- Links a crank to the lever of a gripper's thumb. At the pinch the crank and this link lie in line and hold the thumb.
- Datum: the crank's pin. The thumb's pin is 23.1 mm away, and both axes are parallel.
- Both pins are 5 mm journals for an eye 3 mm wide. Each eye takes a pressed, flanged bush of 6 mm outside diameter, with a 10 mm flange.
- The bush on the crank's pin enters from one face, the one on the thumb's pin from the other.
- Load: 550 N of push.
- Dry room, hand speed, 40 a year.

With 550 N straight along it and no bending, a flat link is enough. It is laser cut from 3 mm 7075-T6 sheet, the width that the journals allow, and its two holes are then drilled and reamed to 6 mm on a mill, in one clamping. The holes matter more than the outline, because their centre distance sets where the toggle comes into line, and a reamer alone would only follow holes that the laser had left.

Each end has a 5 mm radius, which leaves 2 mm of metal round the bush and matches its flange. Between the ends the link narrows to 5 mm: 550 / (5 x 3) = 37 MPa. At this length it is far from buckling.

Both holes have a lead-in on both faces. The bushes can then enter from either side, so the bare link has no wrong way up. Once they are pressed in it has one: each flange must face the part that its pin stands on, the crank at one end and the thumb's lever at the other.

The model, in build123d:

```python
"""Coupler."""

import math
from build123d import *

def polar(r, angle):
    return Vector(r * math.cos(math.radians(angle)), r * math.sin(math.radians(angle)))


def heading(v):
    return math.degrees(math.atan2(v.Y, v.X))


LINK_T = 3
SEAT_D = 6
EYE_R = 5
LEAD = 0.3  # lead-in of bores, journals and threads
COUPLER_L = 23.1


def belt(*nodes):
    """The outline that runs anticlockwise round circles (centre, radius); a negative radius is a hollow."""
    nodes = [(Vector(c), r) for c, r in nodes]
    runs = []
    for (a, ra), (b, rb) in zip(nodes, nodes[1:] + nodes[:1]):
        angle = heading(b - a) - math.degrees(math.asin((rb - ra) / (b - a).length))
        runs.append((a + polar(ra, angle - 90), b + polar(rb, angle - 90), angle))
    edges = []
    for (start, end, angle), following in zip(runs, runs[1:] + runs[:1]):
        edges.append(Edge.make_line(start, end))
        if (following[0] - end).length > 1e-6:
            edges.append(Edge.make_tangent_arc(end, polar(1, angle), following[0]))
    return Face(Wire(edges))


def boss(outline, z0, z1, on=Plane.XY, mode=Mode.ADD):
    extrude(on.offset(z0) * outline, amount=z1 - z0, dir=on.z_dir, mode=mode)


def holes(places, d, z0, z1, on=Plane.XY):
    add([on * Solid.make_cylinder(d / 2, abs(z1 - z0), Plane(Vector(p) + Vector(0, 0, min(z0, z1)))) for p in places], mode=Mode.SUBTRACT)


def sinks(places, d, z, way, on=Plane.XY, to=0.0):
    """90 degree countersinks, d across at the face z, that run along way to the diameter to."""
    add([on * Solid.make_cone(d / 2, to / 2, (d - to) / 2, Plane(Vector(p) + Vector(0, 0, z), z_dir=(0, 0, way))) for p in places], mode=Mode.SUBTRACT)


def seats(places, z0, z1, d=SEAT_D):
    """Reamed seats for bushes and spigots, with a lead-in at z1."""
    holes(places, d, z0, z1)
    sinks(places, d + 2 * LEAD, z1, math.copysign(1, z0 - z1), to=d)


def plain_link(length, *waist):
    """A flat link, alike on both faces until its bushes are in; waist: the hollows in its lower edge, if only that is hollowed."""
    ends = [(0, 0), (length, 0)]
    low, high = ([((x, side * 6.5), -4) for x in (7.5, length - 7.5)[::-side]] for side in (-1, 1))
    with BuildPart() as part:
        boss(belt((ends[0], EYE_R), *(waist or low), (ends[1], EYE_R), *([] if waist else high)), 0, LINK_T)
        seats(ends, 0, LINK_T)
        sinks(ends, SEAT_D + 2 * LEAD, 0, 1, to=SEAT_D)
    return part.part


result = plain_link(COUPLER_L)
```
